Same bumper front and rear, please, so 60,000 a year. It meets kerbs first and must lift a 0.9 kg truck over stones. Datum: the axle gearbox's centre, 40 mm above ground, x toward the truck's middle, z up.

It goes under the chassis, whose flat underside is at z = -18.5 and ends at x = -23, 26 mm wide. Two 2.2 mm countersunk screws with 4.3 mm heads go up through it at x = -18.3, y = ±8.5. Two plastic rings behind the bumper, at y = ±8.5 and z = 4 to 7, reach out to x = -34.9 and can back it up. The body's nose hangs out to x = -36.5 from z = 13 upward. Steered tyres come within 45 mm of the centreline. Stay inside x = -55 for the packing tray.

It should bend and spring back rather than break, also in frost.

Plain nylon bends and returns, so loop, skid and foot are one moulding, with a parting that follows its shape.

The foot is 2 mm thick under the chassis, with countersunk holes so that no screw head catches. From there a skid 1.7 to 2 mm thick slopes up to z = 10 at x = -41, so a stone pushes the truck up instead of stopping it. It widens from about 25 mm at the foot to 40 mm at the top.

Above it a closed loop of 4 mm round bar spreads the blow. It is about 74 mm wide, nearly 8 mm inside the tyres' reach on each side, and its ends sweep back. At x = -41 its inner face is 2.5 mm in front of the body's nose. Two uprights and a thin crossbar tie it together.

The skid stands about 1 mm off the two rings. In a light knock it flexes alone; in a hard one it leans on them.

The model, in FreeCAD:

```python
"""Bumper."""

import math

import FreeCAD as App
import Part
from FreeCAD import Vector

SIDES = (1, -1)
CLEAR = 2.4
SINK_D = 4.3
UNDER = -18.5
FOOT_Y = 8.5
OUTER_FOOT = -18.3
BUMPER_X, BUMPER_Z, BUMPER_BEND, BUMPER_SWEEP = -41, (10, 24), 20, 0.25
SKID = [(BUMPER_X, BUMPER_Z[0]), (-25, UNDER - 2)]


def both_sides(half, axis=1):
    """Half an outline and its mirror image; axis is the coordinate that changes its sign."""
    return half + [(u, -v) if axis else (-u, v) for u, v in half[::-1]]


def swept(y, z):
    """A point of the bumper's loop, whose ends bend back."""
    return BUMPER_X + BUMPER_SWEEP * max(abs(y) - BUMPER_BEND, 0), y, z


def rounded_loop(points, radius):
    """A closed wire through the points, with an arc at every corner."""
    points = [Vector(*p) for p in points]
    arcs = []
    for before, corner, after in zip(points[-1:] + points[:-1], points, points[1:] + points[:1]):
        arrive = (corner - before).normalize()
        leave = (after - corner).normalize()
        half_turn = arrive.getAngle(leave) / 2
        setback = radius * math.tan(half_turn)
        middle = corner + (leave - arrive).normalize() * (radius / math.cos(half_turn) - radius)
        arcs.append(Part.Arc(corner - arrive * setback, middle, corner + leave * setback))
    edges = []
    for arc, following in zip(arcs, arcs[1:] + arcs[:1]):
        edges += [arc.toShape(), Part.LineSegment(arc.EndPoint, following.StartPoint).toShape()]
    return Part.Wire(edges)


def prism(points, direction):
    """The closed outline through the points, extruded."""
    return Part.Face(Part.makePolygon(points + points[:1])).extrude(direction)


(low, high), ((x0, z0), (x1, z1)) = BUMPER_Z, SKID
loop = both_sides([(BUMPER_BEND, low), (38, low), (31, high), (BUMPER_BEND, high)], 0)

profile = [(x0, z0), (x1, z1), (OUTER_FOOT + 3.5, z1), (OUTER_FOOT + 3.5, UNDER - 0.05), (x1 + 1.2, UNDER + 0.05), (x0 + 2.2, z0 - 0.5)]
skid = prism([Vector(x, -30, z) for x, z in profile], Vector(0, 60, 0))
plan = both_sides([(x0, BUMPER_BEND), (x1, 12.5), (OUTER_FOOT + 3.5, 12)])
outline = prism([Vector(x, y, -30) for x, y in plan], Vector(0, 0, 60))

path = rounded_loop([swept(y, z) for y, z in loop], 4.5)
first = path.Edges[0]
start, tangent = first.valueAt(first.FirstParameter), first.tangentAt(first.FirstParameter)
section = Part.Wire([Part.Circle(start, tangent, 2).toShape()])
tube = path.makePipeShell([section], True, False)

crossbar = Part.makeCylinder(
    3 / 2, 2 * (BUMPER_BEND - 2), Vector(BUMPER_X, -(BUMPER_BEND - 2), (low + high) / 2), Vector(0, 1, 0)
)
uprights = [
    Part.makeCylinder(3.4 / 2, high - low, Vector(BUMPER_X, side * (BUMPER_BEND - 2), low))
    for side in SIDES
]

bumper = skid.common(outline).fuse(tube).fuse(crossbar)
for upright in uprights:
    bumper = bumper.fuse(upright)

for side in SIDES:
    foot = Vector(OUTER_FOOT, side * FOOT_Y, z1)
    bumper = bumper.cut(Part.makeCylinder(CLEAR / 2, UNDER - z1 + 1, foot))
    bumper = bumper.cut(Part.makeCone(SINK_D / 2, 0, SINK_D / 2, foot))

result = bumper
Part.show(result)
```
